The load wheel of a rail vehicle turns on a shaft with two ball bearings. The first is fixed lengthwise. This piece holds the second in a side plate. All distances run outward from the plate's inner face.

- Plate: aluminium, 6 mm thick, with a 50 mm bore and, around it, four M4 threads on a 61 mm circle, at 45 degrees to the upright. Its outer face is free within a circle of 80 mm around the axle.
- Bearing 20 x 42 x 12 mm, already pressed and clamped on the shaft, from 2.5 to 14.5 mm.
- A 25 mm washer and a screw on the shaft's end lie beyond the bearing.
- The bearing must be free to find its own place lengthwise.
- The piece must go on and come off from outside with the shaft in place.
- Radial load up to 900 N, in an emergency stop under full load.
- Indoors, five a year.

Two demands settle the shape: the bearing floats, and the housing slides off over it. So the seat is a plain through bore of 42.02 mm without any lip, and the shaft's washer passes it easily.

The outside has two steps. A 49.96 mm pilot, 6 mm long, centres in the plate's bore. A 72 mm flange, 8 mm thick, lies on the plate's outer face and takes four 4.5 mm screw holes on a 61 mm circle. At 14 mm overall, the housing covers all but the last half millimetre of the bearing. The wall around the seat is 4 mm at the pilot, ample for 900 N.

It is turned from 6061. Flange and seat come first, then the pilot in soft jaws, so that both diameters run true to each other. The 0.5 mm chamfer at the bore's inner mouth leads it over the bearing's outer ring; the one at the outer mouth only breaks the edge.

CAD program (OpenSCAD, mm):

```openscad
// Floating housing.

$fn = 192;

PLATE_T = 6;
SHAFT_D = 20;
MAIN_BEARING = [SHAFT_D, 42, 12];  // 6004
PILOT_D = 50;
HOUSING_D = 72;
HOUSING_FLANGE = 8;
HOUSING_PCD = 61;
HOUSING_LONG = PLATE_T + HOUSING_FLANGE;
HOUSING_SEAT = MAIN_BEARING[1] + 0.02;  // H7
CLEAR_M4 = 4.5;
eps = 0.01;

pilot = PILOT_D / 2 - 0.02;
seat = HOUSING_SEAT / 2;

module bolt_circle(d, count = 4, first = 45) {
    for (k = [0 : count - 1])
        rotate([0, 0, first + 360 * k / count])
            translate([d / 2, 0, 0])
                children();
}

difference() {
    rotate_extrude()
        polygon([
            [pilot - 0.5, 0],
            [pilot, 0.5],
            [pilot, PLATE_T],
            [HOUSING_D / 2, PLATE_T],
            [HOUSING_D / 2, HOUSING_LONG - 0.5],
            [HOUSING_D / 2 - 0.5, HOUSING_LONG],
            [seat + 0.5, HOUSING_LONG],
            [seat, HOUSING_LONG - 0.5],
            [seat, 0.5],
            [seat + 0.5, 0]
        ]);

    bolt_circle(HOUSING_PCD)
        translate([0, 0, PLATE_T - eps])
            cylinder(d = CLEAR_M4, h = HOUSING_FLANGE + 2 * eps);
}
```
